- Mounts a pillow block for a horizontal shaft on the rear of a mast leg.
- The leg is a tube, 40 mm wide, with 3 mm walls and 4 mm corner radii.
- The shaft's axis lies 53.3 mm behind the leg; the pillow block takes 33.3 mm of that.
- Pillow block: foot 127 x 38 mm and 14 mm thick, M10 x 30 bolts with 2 mm washers, 95 mm apart along the leg.
- After alignment, two 4 mm spring pins fix the foot at (−12, −57) and (12, 57) mm from its middle, across and along the leg. Half of the parts carry a shaft that lines up with a gearbox, and get no pins.
- Load: up to 1.5 kN, mostly along the leg.
- Quantity: 600 a year.

A 3 mm tube wall cannot hold an M10 thread, and the shaft needs 20 mm more distance from the leg than the pillow block gives. One solid pad solves both. It is sawn from 40 x 20 mm S235 flat bar, 124 mm long, with no other shaping.

Its width equals the tube's. The tube's rounded corners then leave a groove along both long edges for the weld.

Two M10 holes, 95 mm apart, are tapped through before welding, because the tube's wall then closes them at the back. The bolts reach 30 − 14 − 2 = 14 mm into the pad, 1.4 times their diameter.

The bolt slots of a pillow block leave play, and friction alone should not keep the shaft square. Two spring pins at opposite corners of the foot hold the alignment, also after a bearing change. The pad is made without holes for them: the foot's slots, 18 x 13 mm, let it shift by 4 mm along and 1.5 mm across either way, so after alignment its holes could miss ready-made ones in the pad by as much. The pin holes are drilled at assembly, 4 mm wide, through the aligned foot and 12 mm into the pad. With the foot in the middle, 62 − 57 − 2 = 3 mm of pad is left beyond each hole, and a foot 4 mm off would put one through the pad's end. So the pad must be welded on with its middle within 1 mm of the shaft's height, which leaves at least 2 mm. The gearbox's shaft needs no pins, so its pads stay undrilled, and one part serves both places.

The model, in FreeCAD:

```python
"""Bearing pad. Its pin holes are drilled at assembly, through the aligned foot."""

import FreeCAD as App
import Part
from FreeCAD import Vector

PILLOW_BOLTS = 95
PAD_W, PAD_L, PAD_T = 40, 124, 20
PZ = Vector(0, 0, 1)
SIDES = (-1, 1)


def holes(shape, points, way, d, depth):
    """Holes in the face that looks along way."""
    return shape.cut([Part.makeCylinder(d / 2, depth, p, -way) for p in points])


pad = Part.makeBox(PAD_W, PAD_L, PAD_T, Vector(-PAD_W / 2, -PAD_L / 2, 0))
pad = holes(pad, [Vector(0, s * PILLOW_BOLTS / 2, PAD_T) for s in SIDES], PZ, 10, PAD_T)

result = pad
Part.show(result)
```
